At the back of a servo motor one piece closes the housing, holds the rear rotor bearing and carries a brake that gives off 8 W and holds 0.9 Nm. From its seat on the housing, whose 52 mm bore it enters and whose four M3 screws lie on a 61 mm circle, the 24 mm bearing's rear face lies 8 mm forward, and the brake, 38 mm in diameter with three M2.5 screws on a 32 mm circle, starts 6.5 mm forward round a 14.5 mm turning hub; a cap drawn up by three M2.5 screws between those clamps the bearing, and the winding, needing 3 mm of air, ends 19 mm forward. A rear cover with a 52 mm bore fits over it with four M3 screws on the same 61 mm circle, midway between the housing's, two plugs of up to 9 × 2.6 mm must pass from motor to cover about 21 mm from the axis, in line with one of the cover's screws, and 1,200 units a year must keep out water jets.

Heat from the brake should reach the housing, so the shield is 6061-T6, and the brake lies flat on the floor of a 38 mm pocket. Turning from one billet keeps bearing, brake and spigot on one axis.

A flange of 69 mm diameter and 6 mm thickness sits on the housing. A spigot on each side, with an O-ring in a groove 1.4 mm wide, seals housing and cover. All flange screws lie outside these rings and need no seal.

The bearing sits in a 37 mm hub that reaches forward into the motor. A 1.5 mm web with a 20 mm hole parts it from the brake and takes its rearward thrust. The bearing's front stands 0.8 mm proud, so the cap can clamp it.

The plugs pass a curved slot 5.2 mm wide, centred 21.2 mm from the axis, just outside the bearing hub. Behind the brake's seat the pocket widens to 48 mm for their leads.

The model, in CadQuery:

```python
"""Rear shield. z = 0 is its seat on the housing and z points rearward, so what lies forward is negative; x points to the side where the plugs pass.
winding_end and the names in _z count from the actuator's output face instead, until rear_shield_z is taken off."""

from math import cos, radians, sin
import cadquery as cq

CLEAR = {2.5: 2.7, 3: 3.4, 4: 4.5, 5: 5.5}  # clearance holes
m3_bore, m3_sunk = 6, 3.3  # counterbore for an M3 cap screw
button_bore, button_sunk = 5.3, 1.6  # counterbore for an M2.5 button head
slip = 0.02  # comes off the male side of the inner pilots and seats
rear_pilot_d = 52
nest_deep = 0.75
gland_under, gland_w = 2 * nest_deep, 1.4
gland_d = rear_pilot_d - gland_under
race_z = 9.5
rear_ring_l = 7
spline_z = race_z + rear_ring_l
nose_l = 5.5
pilot_l = 6
flange_t = 10
flange_front = nose_l + pilot_l
flange_rear = flange_front + flange_t
rear_bearing = (12, 24, 6)
front_shield_z = spline_z + flange_rear
plate_t = 6
housing_z, housing_l = front_shield_z + plate_t, 80.5
stator_stop = 55
cover_holes = (61, 4, 0)
rear_holes = (cover_holes[0], 4, 45)
stack_l = 36
end_turns = 5
star_ring_t = 1.5
stator_z = housing_z + stator_stop - stack_l
winding_end = stator_z + stack_l + end_turns + star_ring_t
live_gap = 3  # the least air between the winding and housing, shields or bearing cap: IEC 61800-5-1, 4 kV impulse
cap_z = winding_end + live_gap
cap_t = 2.5
cap_recess = 0.5
cap_gap = 0.3
rear_hub_d, cap_holes = 37, (32, 3, 30)
rear_bearing_z = cap_z + cap_t - cap_recess
rear_shield_z = housing_z + housing_l
rear_flange_d, rear_flange_t, rear_spigot_l, lip_l, rear_web_d, rear_web_t = 69, 6, 5, 3.5, 20, 1.5
pot_d, pot_floor, brake_cup_d, brake_cup_floor = 48, -1, 44, 3
rear_hub_from, rear_shoulder = cap_z + cap_t + cap_gap - rear_shield_z, rear_bearing_z + rear_bearing[2] - rear_shield_z
brake_seat = rear_shoulder + rear_web_t
glands = (-rear_spigot_l + 1.5, rear_flange_t + 0.9)
lead_arc_r, lead_arc_w, lead_arc_angle = 21.2, 5.2, 18  # the window through which the plugs of brake and encoder pass
brake_d = 38
brake_holes = (cap_holes[0], 3, 90)
# corners of the section: diameter, z and, where there is one, the chamfer
rear_shield_outside = [(rear_hub_d, rear_hub_from, 0.5), (rear_hub_d, brake_seat - brake_cup_floor), (brake_cup_d, brake_seat - brake_cup_floor, 0.5),
                       (brake_cup_d, -rear_spigot_l), (rear_pilot_d - slip, -rear_spigot_l, 0.5), (rear_pilot_d - slip, 0),
                       (rear_flange_d, 0, 0.3), (rear_flange_d, rear_flange_t, 0.4), (rear_pilot_d - slip, rear_flange_t),
                       (rear_pilot_d - slip, rear_flange_t + lip_l, 0.4)]
rear_shield_inside = [(rear_bearing[1], rear_hub_from, 0.4), (rear_bearing[1], rear_shoulder), (rear_web_d, rear_shoulder), (rear_web_d, brake_seat),
                      (brake_d, brake_seat), (brake_d, pot_floor, 0.3), (pot_d, pot_floor), (pot_d, rear_flange_t + lip_l, 0.3)]


def cornered(points):
    """A closed outline with its corners cut, as (radius, z)."""
    flat = [cq.Vector(d / 2, z) for d, z, *_ in points]
    ends = []
    for k, point in enumerate(points):
        if len(point) == 2:
            ends.append(flat[k])
            continue
        back, on = (flat[k - 1] - flat[k]).normalized(), (flat[(k + 1) % len(flat)] - flat[k]).normalized()
        ends += [flat[k] + back * point[2], flat[k] + on * point[2]]
    return [(end.x, end.y) for end in ends]


def spots(body, circle, z):
    """The places of a hole circle in the plane z."""
    pcd, count, first = circle
    return body.copyWorkplane(cq.Workplane("XY", origin=(0, 0, z))).polarArray(pcd / 2, first, 360, count)


def polar(r, angle):
    return r * cos(radians(angle)), r * sin(radians(angle))


shield = (
    cq.Workplane("XZ")
    .polyline(cornered(rear_shield_outside + rear_shield_inside[::-1]))
    .close()
    .revolve(360, (0, 0), (0, 1))
)

for z in glands:
    groove = cq.Workplane("XY", origin=(0, 0, z)).circle((rear_pilot_d + 1) / 2).circle(gland_d / 2).extrude(gland_w)
    shield = shield.cut(groove)

lead_inner, lead_outer = lead_arc_r - lead_arc_w / 2, lead_arc_r + lead_arc_w / 2
window = (
    cq.Workplane("XY", origin=(0, 0, pot_floor))
    .moveTo(*polar(lead_outer, -lead_arc_angle))
    .threePointArc((lead_outer, 0), polar(lead_outer, lead_arc_angle))
    .tangentArcPoint(polar(lead_inner, lead_arc_angle), relative=False)
    .threePointArc((lead_inner, 0), polar(lead_inner, -lead_arc_angle))
    .tangentArcPoint(polar(lead_outer, -lead_arc_angle), relative=False)
    .close()
    .extrude(brake_seat - brake_cup_floor - pot_floor)
)
shield = shield.cut(window)

shield = spots(shield, rear_holes, rear_flange_t).cboreHole(CLEAR[3], m3_bore, m3_sunk)
shield = spots(shield, cover_holes, rear_flange_t).hole(3)
shield = spots(shield, brake_holes, brake_seat).hole(2.5)
shield = spots(shield, cap_holes, brake_seat).cboreHole(CLEAR[2.5], button_bore, button_sunk)

result = shield
```
